- Holds the wearer's right shoe by the heel and joins it to a powered leg frame at the ankle.
- Datum: ankle axis, at the inner face of a 48 mm hub on the outside of the foot; x forward, y up.
- Hub: four M5 screws on an 18 mm radius, at 13, 103, 193 and 283 degrees. Their heads must lie flush under a 6 mm lining.
- Shoe: up to 80 mm wide at the heel, sole about 90 mm below the axis.
- Floor 100 mm below the axis, with a 3 mm tread beneath the part and a 2 mm insole on it.
- Straps: 4 mm rivets at (-34, -48), on both sides of the foot.
- A toe spring's post, 7.1 mm, at (15, -41) beside the hub.
- The frame's 250 N comes down through the hub.
- Indoor floors; 5 a year.

Between tread and insole there are about 5 mm for the floor, so the cup is one 4 mm sheet: floor, two side walls and a back, from a single laser blank with three bends. 5052-H32 takes the 4 mm inside radius without cracking.

The walls stand 96 mm apart, which leaves 90 mm beside the lining for the shoe. Only the outer wall rises to the hub, 26 mm above the axis. The inner wall and the back stop 36 mm below it, and the inner wall drops toward the front, so the shoe goes in easily.

The frame's weight acts about 50 mm from the centre of the floor and bends the outer wall with 12.5 N m. Just under the hub the wall is 62 mm wide, which makes about 76 MPa, well under the sheet's yield. The hub screws are countersunk from inside. The back is 87 mm wide and stays clear of the side bends, so the corners need no welding.

The part in FreeCAD (millimetres):

```python
"""Right heel cup. One sheet: floor, a tall outer wall on the ankle hub, a low inner wall and a back."""

import math
import FreeCAD as App
import Part
from FreeCAD import Vector

ANKLE_HEIGHT = 100
ANKLE_RANGE = (-30, 38)
ANKLE_SLOT_ANGLE = 152
ANKLE_STOP_ANGLE = ANKLE_SLOT_ANGLE - sum(ANKLE_RANGE) / 2
HUB_SCREW_R = 18
HUB_SCREW_ANGLES = (45, 135, 225, 315)
CUP_T = 4
CUP_R = 4
CUP_W = 104
CUP_REAR = -80
CUP_FRONT = 58
CUP_TOP = -36
TREAD_T = 3
CUP_FLOOR = TREAD_T - ANKLE_HEIGHT
CUP_WALL_FOOT = CUP_FLOOR + CUP_T + CUP_R
CUP_INNER_WALL = [(CUP_REAR, CUP_WALL_FOOT, 0), (CUP_FRONT, CUP_WALL_FOOT, 0), (CUP_FRONT, -80, 4), (18, -73, 60), (-22, CUP_TOP, 20), (CUP_REAR, CUP_TOP, 4)]
CUP_OUTER_WALL = [*CUP_INNER_WALL[:3], (36, -66, 30), (25, 26, 24), (-25, 26, 24), (-32, CUP_TOP, 12), CUP_INNER_WALL[-1]]
CUP_RIVET, RIVET_HOLE = (-34, -48), 4.1
SPRING_WIRE = 4
SPRING_R = 28
SPRING_FROM = -30
SPRING_ARM = 28
SPRING_POST_D = 7.1
UP, DOWN = Vector(0, 0, 1), Vector(0, 0, -1)
CLEAR = {3: 3.4, 4: 4.5, 5: 5.5, 6: 6.6, 8: 9, 10: 11}
SINK = 2.24  # head of ISO 10642, in diameters


def polar(r, angle):
    return r * math.cos(math.radians(angle)), r * math.sin(math.radians(angle))


def rounded(corners):
    """A polygon of (x, y, corner radius)."""
    points = [Vector(x, y, 0) for x, y, r in corners]
    ends, arcs = [], []
    for i, (x, y, r) in enumerate(corners):
        corner = points[i]
        if not r:
            ends.append((corner, corner))
            arcs.append(None)
            continue
        a = (points[i - 1] - corner).normalize()
        b = (points[(i + 1) % len(points)] - corner).normalize()
        half = a.getAngle(b) / 2
        setback = r / math.tan(half)
        start, end = corner + a * setback, corner + b * setback
        middle = corner + (a + b).normalize() * (r / math.sin(half) - r)
        ends.append((start, end))
        arcs.append(Part.Arc(start, middle, end).toShape())
    edges = []
    for i, arc in enumerate(arcs):
        if arc:
            edges.append(arc)
        edges.append(Part.LineSegment(ends[i][1], ends[(i + 1) % len(ends)][0]).toShape())
    return Part.Face(Part.Wire(edges))


def hole(at, d, depth, way=DOWN):
    return Part.makeCylinder(d / 2, depth, at, way)


def countersunk(at, size, depth, way=DOWN):
    head = Part.makeCone(SINK * size / 2, size / 2, (SINK - 1) * size / 2, at, way)
    return [hole(at, CLEAR[size], depth, way), head]


def band(path, thickness):
    """The edge view of a bent strip. path: start, heading, then lengths and (inside radius, degrees) bends; the strip lies to the right."""
    at, heading, steps = Vector(*path[0]), path[1], path[2]
    right = lambda h: Vector(*polar(1, h - 90))
    left_side, right_side = [], []
    first = Part.LineSegment(at + right(heading) * thickness, at).toShape()
    for step in steps:
        if isinstance(step, tuple):
            r = step[0] if step[1] > 0 else -step[0] - thickness
            centre, headings = at - right(heading) * r, [heading + step[1] * k / 2 for k in range(3)]
            for side, radius in ((left_side, r), (right_side, r + thickness)):
                side.append(Part.Arc(*[centre + right(h) * radius for h in headings]).toShape())
            heading = headings[-1]
            at = centre + right(heading) * r
        else:
            end = at + Vector(*polar(step, heading))
            left_side.append(Part.LineSegment(at, end).toShape())
            right_side.append(Part.LineSegment(at + right(heading) * thickness, end + right(heading) * thickness).toShape())
            at = end
    last = Part.LineSegment(at, at + right(heading) * thickness).toShape()
    return Part.Face(Part.Wire([*left_side, last, *reversed(right_side), first]))


def spring_pin(tangent, along, d):
    """Where a pin bears on the outside of a leg that leaves the toe spring's coil at that angle."""
    return App.Rotation(Vector(0, 0, 1), tangent).multVec(Vector(SPRING_R + (SPRING_WIRE + d) / 2, along, 0))


CUP_POST = spring_pin(SPRING_FROM, -SPRING_ARM, SPRING_POST_D)
CUP_SCREWS = [polar(HUB_SCREW_R, a + ANKLE_STOP_ANGLE) for a in HUB_SCREW_ANGLES]
CUP_BEND = CUP_T + CUP_R
CUP_BACK_W, CUP_BACK_H = CUP_W - 2 * CUP_BEND - 1, CUP_TOP - CUP_WALL_FOOT

floor = band(((CUP_T, CUP_WALL_FOOT), -90, [(CUP_R, 90), CUP_W - 2 * CUP_BEND, (CUP_R, 90)]), CUP_T)
floor.Placement = App.Placement(Vector(CUP_REAR, 0, 0), App.Rotation(Vector(0, 1, 0), 90))
floor = floor.extrude(Vector(CUP_FRONT - CUP_REAR, 0, 0))
outer_wall = rounded(CUP_OUTER_WALL).extrude(DOWN * CUP_T)
inner_wall = rounded(CUP_INNER_WALL).translated(Vector(0, 0, -CUP_W)).extrude(UP * CUP_T)
back = band(((CUP_REAR - CUP_R, CUP_TOP), -90, [CUP_BACK_H, (CUP_R, 90)]), CUP_T)
back = back.translated(Vector(0, 0, -(CUP_W + CUP_BACK_W) / 2)).extrude(UP * CUP_BACK_W)
cup = floor.multiFuse([outer_wall, inner_wall, back]).removeSplitter()

holes = []
for x, y in CUP_SCREWS:
    holes += countersunk(Vector(x, y, -CUP_T), 5, CUP_T, UP)
holes.append(hole(CUP_POST, SPRING_POST_D, CUP_T))
holes.append(hole(Vector(*CUP_RIVET, 0), RIVET_HOLE, CUP_W))
for tool in holes:
    cup = cup.cut(tool)

result = cup
Part.show(result)
```
